In a robot vacuum, a rubber air sleeve passes through an open-topped notch in an upright wall, and this part closes the notch above it so that the sleeve stays in place under 13 kPa of suction. Measured from the middle of the notch's bottom edge, the notch is 62.4 mm wide there and 63 mm at the wall's top, 30.3 mm up; the wall is of PC-ABS and about 1.7 mm thick; the sleeve is of EPDM and glued to it; and the sleeve's neck is 62.8 mm wide with its top at 15.7 mm, rounded corners of 4.4 mm, and two flanges 1.7 mm apart that reach up to 17.3 mm in front and 17.9 mm behind. A catch on the dust bin needs everything above 22 mm, the part goes in from above after the sleeve, the place is dusty, and 200,000 are made a year.

What is missing is a piece of wall, so the keeper is a web as thick as the wall, 1.7 mm, that slips between the sleeve's two flanges. It is 62.3 mm wide and ends at 21.3 mm, under the bin's catch.

Its lower edge follows the neck. Two horns reach 2 mm down beside the rounded corners, where a straight edge would leave two leaks. The cut-out is 0.1 mm tighter than the neck all round, so the rubber is lightly squeezed.

That squeeze does not hold the neck up. At 13 kPa the 62.8 x 1.7 mm of rubber under the web alone is pulled down with 1.4 N, and it leaves the web once it sags by 0.1 mm. So the neck is glued to the web's whole lower edge, with the glue that holds the sleeve to the wall, laid between the flanges before the keeper goes in.

The notch's taper sets the web's width. At the horns' tips the notch measures about 62.65 mm, so a 62.6 mm web would have 0.05 mm of play in all, less than two mouldings scatter; a web 0.1 mm too wide for the notch would stick about 5 mm high, in the catch's way. At 62.3 mm the play is 0.35 mm. The horns end at 2 mm, where their tips are 0.5 mm wide; at 2.5 mm they would be half that. Glue fills the slits at the sides, 0.2 to 0.3 mm each.

In front, a flange 78 mm wide and 1.5 mm thick laps the wall by 7.6 mm on each side. That gives room for glue and sets the depth. The flange starts 0.3 mm above the sleeve's front flange, so it sits flat on the wall. ABS bonds well to the wall, and the shape leaves a simple two-part mould, parted at the glued face.

The model, in CadQuery:

```python
"""Keeper that closes the wall's notch over the rubber sleeve.

x runs across the notch and y up; the middle of the notch's bottom edge is at x = 4, y = 39.7.
The wall's front face is on z = 0, and z runs back through the wall.
"""

import cadquery as cq

THROAT_X = (-26, 34)
THROAT_Z = (41, 54)
KEEPER_TOP = 61


def block(x0, x1, y0, y1, z0, z1):
    return cq.Workplane("XY", origin=(x0, y0, z0)).box(x1 - x0, y1 - y0, z1 - z0, centered=False)


def throat(more=0):
    return (
        block(THROAT_X[0] - more, THROAT_X[1] + more, THROAT_Z[0] - more, THROAT_Z[1] + more, 0, 1.7)
        .edges("|Z")
        .fillet(3 + more)
    )


(x0, x1), low = THROAT_X, THROAT_Z[1] + 1.3

# The web has play in the tapering notch; its whole lower edge is glued to the sleeve's neck
web = block(x0 - 1.15, x1 + 1.15, low - 2, KEEPER_TOP, 0, 1.7).cut(throat(1.3))
keeper = web.union(block(x0 - 9, x1 + 9, low + 2, KEEPER_TOP, -1.5, 0))

result = keeper
```
